Three of these guide pins carry the sprung plate that pushes a workpiece out of a gripper; that makes 1,200 a year. Datum: the step inside the pin's bush, which stops the pin at the top.
- Bush: 8 mm bore for 6.4 mm above the datum; 11 mm bore below it, down to a floor at −23.
- Plate: underside at +19.5, 5 mm thick, held by an M4 × 10 countersunk screw.
- Travel: 6 mm down, ending on the floor.
- Spring: 8.4 mm outside, standing on a seat at −24, 22.5 mm long with the pin up. It pushes with 27 to 50 N.
- A workpiece may press the plate 44.5 mm off the gripper's axis. The pin must not jam then, at friction 0.2.
- Dust is present, and every pick moves the pin.

To avoid jamming, the guide must be longer than 2 × 0.2 × 44.5 = 18 mm, and the 8 mm bore offers only 6.4 mm. So the pin gets a skirt that runs in the 11 mm bore. At 17 mm long, it makes the guide 23.4 mm with the pin up, and it meets the floor after exactly 6 mm.

The skirt is hollow, 8.8 mm inside, and houses the spring, whose upper seat is 1.5 mm below the shoulder. That leaves a wall of 1.05 mm.

It is turned from 420 stainless, hardened, and ground on shank (7.9 mm) and skirt (10.9 mm) in one setting, since both run in the same bush. A 7.4 mm neck above the shoulder gives the wheel room. The M4 thread is 7 mm deep and takes the screw's last 5 mm.

The model, in build123d:

```python
"""Star pin. Its origin is the skirt's shoulder, which stops in the bush; the skirt's rim ends the travel on the seat's floor."""

from math import radians, tan
from build123d import *

EDGE = 0.5
SMALL_EDGE = 0.3
COARSE = {2.5: 0.45, 3: 0.5, 4: 0.7, 5: 0.8, 6: 1, 8: 1.25}
DRILL_POINT = 140
STAR_Z = 80.5
STAR_SCREW = 4
STAR_SCREW_DEPTH = 7
STAR_TRAVEL = 6
PIN_D, PIN_PLAY = 8, 0.1
SKIRT_D, SKIRT_Z, SKIRT_ROOF = 11, 61, 1.5
PIN_NECK_D, PIN_NECK_W = 7.4, 1.5  # wheel relief
BUSH_Z = 38
WELL_D = 8.8


def core_d(thread):
    return round(thread - COARSE[thread], 1) if thread != 2.5 else 2.05


def drilled_depth(thread, depth):
    """Full-diameter depth of the core hole under a blind thread."""
    return depth + 1.6 * COARSE[thread]


def drill(d, depth, point=DRILL_POINT, thread=0, thread_depth=0, mouth=0):
    """What a drill, a tap and a countersink take away below z = 0."""
    top = (thread or d) / 2
    wall = [(top + mouth, 0), (top, -mouth)] if mouth else [(top, 0)]
    if thread:
        wall += [(top, -thread_depth), (d / 2, -thread_depth)]
    tip = d / 2 / tan(radians(point / 2)) if point < 180 else 0
    with BuildPart(mode=Mode.PRIVATE) as tool:
        with BuildSketch(Plane.XZ) as section:
            Polygon((0, 0), *wall, (d / 2, -depth), (0, -depth - tip), align=None)
        revolve(section.sketch, Axis.Z)
    return tool.part


def tapped(thread, depth, point=DRILL_POINT, mouth=0):
    return drill(core_d(thread), drilled_depth(thread, depth), point, thread, depth, mouth)


def section(points):
    """A turned piece's half section, from (radius, height) points."""
    with BuildSketch(Plane.XZ, mode=Mode.PRIVATE) as half:
        Polygon(*points, align=None)
    return half.sketch


PIN_L = STAR_Z - SKIRT_Z
SKIRT_L = SKIRT_Z - BUSH_Z - STAR_TRAVEL

shank, skirt, well = (PIN_D - PIN_PLAY) / 2, (SKIRT_D - PIN_PLAY) / 2, WELL_D / 2
with BuildPart() as pin:
    revolve(section([
        (0, -SKIRT_ROOF), (well, -SKIRT_ROOF), (well, SMALL_EDGE - SKIRT_L), (well + SMALL_EDGE, -SKIRT_L),
        (skirt - SMALL_EDGE, -SKIRT_L), (skirt, SMALL_EDGE - SKIRT_L), (skirt, -EDGE), (skirt - EDGE, 0),
        (PIN_NECK_D / 2, 0), (PIN_NECK_D / 2, PIN_NECK_W), (shank, PIN_NECK_W),
        (shank, PIN_L - SMALL_EDGE), (shank - SMALL_EDGE, PIN_L), (0, PIN_L)]), Axis.Z)
    fillet(pin.edges().filter_by_position(Axis.Z, -SKIRT_ROOF, -SKIRT_ROOF).filter_by(GeomType.CIRCLE), EDGE)
    with Locations((0, 0, PIN_L)):
        add(tapped(STAR_SCREW, STAR_SCREW_DEPTH), mode=Mode.SUBTRACT)

result = pin.part
```
